We need the trailing arm that holds one hub-motor wheel of an indoor robot, 1,200 a year. Measure from the wheel's axle line, at the arm's mid-plane; -y is forward, z up.

- Cross shaft: 15 mm seat, 135 mm ahead and 24.8 mm up, with a 5 mm cross hole. Both wheels' arms must turn as one with it, 4.25 degrees each way.
- Motor axle: 15 mm, with two upright flats 12 mm apart along 26.7 mm. The drive's peak torque is 10 N m either way. The wheel's plane lies 39 mm outboard and bears about 200 N when it pulls.
- Spring: 22 mm outside, standing over the axle with its lower end 32.8 mm up; 90 N at rest, 141 N at most.
- A steel plate closes the axle's seat from below, with two M5 screws 14.5 mm before and behind the axle.

The wheel must come out downwards without disturbing the shaft or the spring.

The wheel has to drop out, so the axle sits in a slot that opens downwards. The slot is 12.1 mm wide and its walls take the motor's torque on the axle's flats: 10 N m over a 6 mm lever is 1.7 kN, or about 29 MPa at the edges. The lug ends 7 mm below the axle's centre, so the 15 mm axle stands 0.5 mm proud and the closing plate clamps it.

The arm is milled from 25.4 mm aluminium 6061-T6 bar in three set-ups. That width just holds the spring's pocket, 22.4 mm across and 4 mm deep, with 1.5 mm of wall on each side. The arm is 24 mm high, which leaves 4.5 mm over and under the shaft's 15 mm bore.

A 4.98 mm hole runs down through bore and arm for a pressed 5 mm pin, which ties the arm to the shaft. Bore and pin hole are reamed in one jig. The M5 threads are 14 mm deep, since they are in aluminium and get undone for service.

CAD program (build123d, mm):

```python
"""Wheel carrier. A trailing arm; its origin lies on the wheel's axle."""

from build123d import *

PLATE = 4.76
PITCH = {3: 0.5, 4: 0.7, 5: 0.8, 6: 1.0, 8: 1.0}
PLATE_Z = 66
PLATE_TOP = PLATE_Z + PLATE
WHEEL_D = 140
AXLE_D = 15
AXLE_FLATS = 12
AXLE_Z = WHEEL_D / 2
PIVOT_Y = -135
PIVOT_BLOCK = (18, 54, 24, 7)
PIVOT_Z = PLATE_TOP + PIVOT_BLOCK[2]
PIVOT_SEAT = 15
CARRIER_W = 25.4
CARRIER_H = 24
CARRIER_NOSE = 15
LUG_L = 44
LUG_Z = -7
CAP_Y = 14.5
CAP_THREAD = (5, 14)
CARRIER_Z = PIVOT_Z - CARRIER_H / 2 - AXLE_Z
CARRIER_TOP = CARRIER_Z + CARRIER_H
SPRING_POCKET = (22.4, 4)
PIN_D = 5
SEAT_TIGHT = 0.02  # on the diameter of the pressed pin's hole
UP = (0, 0, 1)
LOW, HIGH = (Align.CENTER, Align.CENTER, Align.MIN), (Align.CENTER, Align.CENTER, Align.MAX)
SIDES = (1, -1)


def at(point, way=UP, across=None):
    """A place whose z points along way."""
    return Location(Plane(point, x_dir=across, z_dir=way))


def turned(profile):
    """A round piece about z from the corners (radius, z) of its section."""
    with BuildPart() as part:
        with BuildSketch(Plane.XZ):
            add(Face(Wire.make_polygon(profile)))
        revolve(axis=Axis.Z)
    return part.part.solid()


def tapped_hole(mouth, way, d, depth):
    """A blind thread at its major diameter, with the tap drill running on by three pitches."""
    core, drilled = (d - PITCH[d]) / 2, depth + 3 * PITCH[d]
    return at(mouth, way) * turned([(0, 0), (d / 2, 0), (d / 2, depth), (core, depth), (core, drilled), (0, drilled + 0.6 * core)])


CARRIER_ENDS = (PIVOT_Y - CARRIER_NOSE, LUG_L / 2)
PIN_HOLE = PIN_D - SEAT_TIGHT

with BuildPart() as part:
    with Locations((0, sum(CARRIER_ENDS) / 2, CARRIER_Z)):
        Box(CARRIER_W, CARRIER_ENDS[1] - CARRIER_ENDS[0], CARRIER_H, align=LOW)
    with Locations((0, 0, LUG_Z)):
        Box(CARRIER_W, LUG_L, CARRIER_Z - LUG_Z, align=LOW)
    with Locations((0, 0, AXLE_D / 2)):
        Box(CARRIER_W, AXLE_FLATS + 0.1, AXLE_D, align=HIGH, mode=Mode.SUBTRACT)  # the axle's flats take the motor's torque
    with Locations(at((CARRIER_W / 2, PIVOT_Y, PIVOT_Z - AXLE_Z), (1, 0, 0))):
        Hole(PIVOT_SEAT / 2)
    with Locations((0, 0, CARRIER_TOP)):
        Hole(SPRING_POCKET[0] / 2, SPRING_POCKET[1])
    with Locations((0, PIVOT_Y, CARRIER_TOP)):
        Hole(PIN_HOLE / 2)
    add([tapped_hole((0, s * CAP_Y, LUG_Z), UP, *CAP_THREAD) for s in SIDES], mode=Mode.SUBTRACT)

result = part.part
```
